- A window through which an operator watches a wet polishing chamber; it is fitted behind an opening in a steel door.
- Opening: 260 wide, 496 high. Its middle is the datum.
- Foam tape, 6 wide, surrounds the opening on the door's inner face.
- Six M4 studs at x ±147 and y −248, 0, +248, each with 11 mm of free thread above its base.
- A 2 mm clamping frame and 3.2 mm nuts go on the same studs.
- A door pull begins 195 mm from the datum on one side.
- Splashes of water and dilute slurry; 15 to 60 °C.
- It must not splinter if knocked.
- 100 a year.

The pane has to be clear, splash-proof and safe when knocked. Cast acrylic stands the water and, if it does break, breaks into large pieces rather than splinters. A laser cuts outline and holes in one pass.

The studs limit the thickness: 11 − 2 − 3.2 leaves 5.8 mm, so the sheet is 5 mm. The outline is 320 × 556 mm, 30 mm beyond the opening all round. That covers the tape and leaves 10 mm of acrylic outside each stud hole, while staying 35 mm clear of the pull.

Acrylic grows about 0.06 mm per metre and kelvin more than steel. Over 45 K the end holes, 248 mm from the middle, move by 0.7 mm against their studs. The holes are therefore 6 mm, with 1 mm free round each stud, so the studs do not load the sheet and start cracks. Corners have a 5 mm radius.

The model, in OpenSCAD:

```openscad
// Side pane.

$fn = 96;

SIDE_WINDOW = [260, 496];
PANE = 5;
PANE_LAP = 30;
TAPE = 6;
STUD_BASE = [20, 1];
eps = 0.01;

function about(middle, size) = [middle - size / 2, middle + size / 2];

function row(ends, count) =
    [for (k = [0 : count - 1]) ends[0] + (ends[1] - ends[0]) * k / (count - 1)];

function pane_studs(window) =
    [for (x = about(0, window[0] + 2 * TAPE + STUD_BASE[0] + 2), y = row(about(0, window[1]), 3)) [x, y]];

// A rectangle about the origin with corner radius r, extruded along z from z[0] to z[1].
module block(size, z, r) {
    translate([0, 0, z[0]])
        linear_extrude(z[1] - z[0])
            offset(r)
                square([size[0] - 2 * r, size[1] - 2 * r], center = true);
}

// A pattern of circles extruded along z.
module rods(d, points, z) {
    for (p = points)
        translate([p[0], p[1], z[0]])
            cylinder(d = d, h = z[1] - z[0]);
}

window = SIDE_WINDOW;
thick = PANE;

difference() {
    block([window[0] + 2 * PANE_LAP, window[1] + 2 * PANE_LAP], [-thick, 0], r = 5);
    rods(6, pane_studs(window), [-thick - eps, eps]);
}
```
